A satellite model's 12 mm plywood deck overhangs the body as a shelf full of sensors. It is too thin there, both to look at and to hold them. This part thickens it from below.

- Shelf corners, as (u, v) in mm from the body's axis: (−290, −238), (−262, −350), (−140, −410), (250, −410), (294, −290), (294, −238).
- The body's wall below the deck has its face at v = −238. The deck is lifted off and on beside it.
- The shelf's edge should look 30 to 40 mm deep in all.
- Screws pass through from below: M5 at (−242, −300), (−250, −254), (184, −309); M6 at (−113, −361), (−91, −322), (−68, −281); 3.5 mm at (−22, −368), (42, −368).
- The M6 screws hold a mast with a foot 36 mm wide, on 18 mm washers. A visitor may push it with 100 N, 219 mm up.
- Two a year.

Plywood moves with damp just as the deck does, so the two can be glued over their whole face. I rout the part from 22 mm board, which makes the shelf 34 mm deep and, once glued, about (34/12)³ = 23 times as stiff as the deck alone.

Its outer edges follow the shelf's corners, so the two boards read as one. Toward the body it stops at v = −241, which leaves 3 mm to the wall when the deck comes down. The holes repeat the deck's, at 5.5, 6.6 and 4 mm.

The mast presses hardest. A push across its narrow foot gives 100 × 219 / 18 = 1,220 N, or about 405 N for each of the three screws. Under an 18 mm washer that is about 2 MPa on the wood, which plywood takes across its face.

The model, in CadQuery:

```python
"""Shelf doubler."""

import math
import cadquery as cq

CLEAR = {4: 4.5, 5: 5.5, 6: 6.6, 10: 11}
TAPPING = {3.5: (2.8, 4, 6.6, 2.9), 4.8: (3.9, 5.5, 9.1, 4)}  # pilot, clearance hole, head, its height
TAPPING_CLEAR = TAPPING[3.5][1]
UPPER_V = 238
SHELF_T = 22
DECK_PLAY = 3
SHELF = [(-290, -UPPER_V), (-262, -350), (-140, -410), (250, -410), (294, -290), (294, -UPPER_V)]
HORN_AT = (-242, -300)
SENSOR_AT = (-250, -254)
DRUM_AT = (184, -309)
MAST_AT = (-113, -361)
MAST_TURN = -29
MAST_SCREW_Y = (45, 92)
EARTH_AT = (10, -398)
EARTH_SCREWS = [(-32, 30), (32, 30)]


def sin(degrees):
    return math.sin(math.radians(degrees))


def cos(degrees):
    return math.cos(math.radians(degrees))


EARTH_HOLES = [(EARTH_AT[0] + x, EARTH_AT[1] + y) for x, y in EARTH_SCREWS]
MAST_HOLES = [(MAST_AT[0] - y * sin(MAST_TURN), MAST_AT[1] + y * cos(MAST_TURN)) for y in MAST_SCREW_Y]
SHELF_HOLES = [(CLEAR[5], [HORN_AT, SENSOR_AT, DRUM_AT]), (CLEAR[6], [MAST_AT, *MAST_HOLES]), (TAPPING_CLEAR, EARTH_HOLES)]

deck = cq.Workplane("XZ").workplane(offset=UPPER_V + DECK_PLAY).rect(700, 3 * SHELF_T).extrude(-2 * DECK_PLAY)

part = cq.Workplane("XY").polyline(SHELF).close().extrude(SHELF_T).cut(deck)
for d, points in SHELF_HOLES:
    part = part.faces(">Z").workplane(origin=(0, 0, 0)).pushPoints(points).hole(d)

result = part
```
